Ten thousand a year of the first reduction wheel in a steering servo, running at up to 5,600 rpm, where noise and inertia count most.

It turns with a brass pinion. The pinion's stub teeth (10, module 0.3, 25 degrees, shift +0.3, turned down to 3.1 mm across) rise 1.35 mm from a shoulder at z = 0. The motor's brass pinion has 9 teeth, module 0.3, 25 degrees, shift +0.25, spans z -0.65 to 2.35 and stands 6.6 mm away. The ratio is 35:9. At stall the tooth force is 7.6 N.

Around it: another wheel's top at z -0.35, the case roof at z 2.6, and a fixed post that limits the radius to 5.65 mm. On the axis itself, a 3.1 mm boss comes down from the roof to z 1.45 and holds the pinion's end. Both gears float 0.1 mm up and down.

Speed and a light load point to plastic. Acetal runs quietly against brass, and at a sixth of brass's density it keeps the inertia down. It is moulded complete, teeth and hole together.

The awkward neighbour is the boss, which reaches down to z 1.45, below the top of the teeth. So the wheel is dished. Its web is 1.25 mm thick, and the toothed rim rises to 2.35 mm round a recess of 3.8 mm radius. The boss stands inside with ample room, and the teeth reach as high as the motor pinion's.

The pinion's stubs stand 0.1 mm proud of the web, so brass, not acetal, rubs on the boss. The recess widens by 3 degrees so that it leaves the mould.

The hole follows the stubs and is 0.04 mm tighter across them, a firmer press than metal would need because acetal gives. With 35 teeth and a shift of -0.25, the tip radius is 5.48 mm, inside the post's limit.

The model, in CadQuery:

```python
"""First wheel."""

from math import acos, atan2, cos, degrees, hypot, pi, radians, sin, tan
import cadquery as cq

ROOT_R = 0.25
FLAT_DRAFT = 3


class Gear:
    """Involute spur teeth over a face width, thinned by their backlash; a wheel grips its pinion by press. The model starts at 0, on the pinion's shoulder."""

    def __init__(self, module, teeth, shift, face, addendum=1, backlash=0.008, press=0.015):
        self.module = module
        self.teeth = teeth
        self.shift = shift
        self.face = face
        self.addendum = addendum
        self.backlash = backlash
        self.press = press

    @property
    def tip_r(self):
        return self.module * (self.teeth / 2 + self.addendum + self.shift)

    @property
    def root_r(self):
        return self.module * (self.teeth / 2 - 1.25 + self.shift)


PRESSURE_ANGLE, FIRST_SHIFT, SHIFT, PINION_ADDENDUM = 25, 0.25, 0.3, 0.95
WHEEL_1 = Gear(0.3, 35, -FIRST_SHIFT, 2.35, backlash=0.045, press=0.04)
PINION_1 = Gear(0.3, 10, SHIFT, 1.75, PINION_ADDENDUM)
WEB_T, WEB_R = 1.25, 3.8  # the first wheel is dished, so that its teeth rise round the cover's boss


def polar(radius, angle):
    return radius * cos(radians(angle)), radius * sin(radians(angle))


def tooth_flank(gear, tip_r):
    """Radius and half angle of five points on one involute flank, from the round root to the tip."""
    pitch_r, pressure = gear.module * gear.teeth / 2, radians(PRESSURE_ANGLE)
    base_r = pitch_r * cos(pressure)
    half = (pi / 2 + 2 * gear.shift * tan(pressure)) / gear.teeth - gear.backlash / (2 * pitch_r) + tan(pressure) - pressure
    first, last = (tan(acos(base_r / r)) for r in (max(base_r, gear.root_r + gear.module / 4), tip_r))
    rolls = [first + (last - first) * k / 4 for k in range(5)]
    return [(base_r * hypot(1, roll), degrees(half - roll + atan2(roll, 1))) for roll in rolls]


def toothed(gear, tip_r=None):
    """The outline of a gear, with its first tooth on +x; tip_r turns the teeth down."""
    tip_r = tip_r or gear.tip_r
    flank, pitch = tooth_flank(gear, tip_r), 360 / gear.teeth
    root_r, root_half = flank[0]
    outline = cq.Workplane("XY").moveTo(*polar(root_r, -root_half))
    for k in range(gear.teeth):
        turn = k * pitch
        rise, fall = ([polar(r, turn + side * half) for r, half in flank] for side in (-1, 1))
        outline = (
            outline
            .threePointArc(rise[1], rise[2])
            .threePointArc(rise[3], rise[4])
            .threePointArc(polar(tip_r, turn), fall[4])
            .threePointArc(fall[3], fall[2])
            .threePointArc(fall[1], fall[0])
            .threePointArc(polar(gear.root_r, turn + pitch / 2), polar(root_r, turn + pitch - root_half))
        )
    return outline.close()


def stub_r(pinion):
    """A pinion's teeth are turned down to half their height where they pass through the wheel."""
    return round(pinion.root_r + 1.1 * pinion.module, 2)


def stub_wheel(wheel, pinion):
    """A wheel that is pressed onto a pinion's stub teeth."""
    bore = toothed(pinion, stub_r(pinion) - wheel.press / 2).extrude(wheel.face)
    return toothed(wheel).extrude(wheel.face).cut(bore)


dish = (
    cq.Workplane("XY", origin=(0, 0, WEB_T))
    .circle(WEB_R)
    .extrude(WHEEL_1.face - WEB_T, taper=-FLAT_DRAFT)
    .faces("<Z").edges().fillet(ROOT_R)
)

result = stub_wheel(WHEEL_1, PINION_1).cut(dish)
```
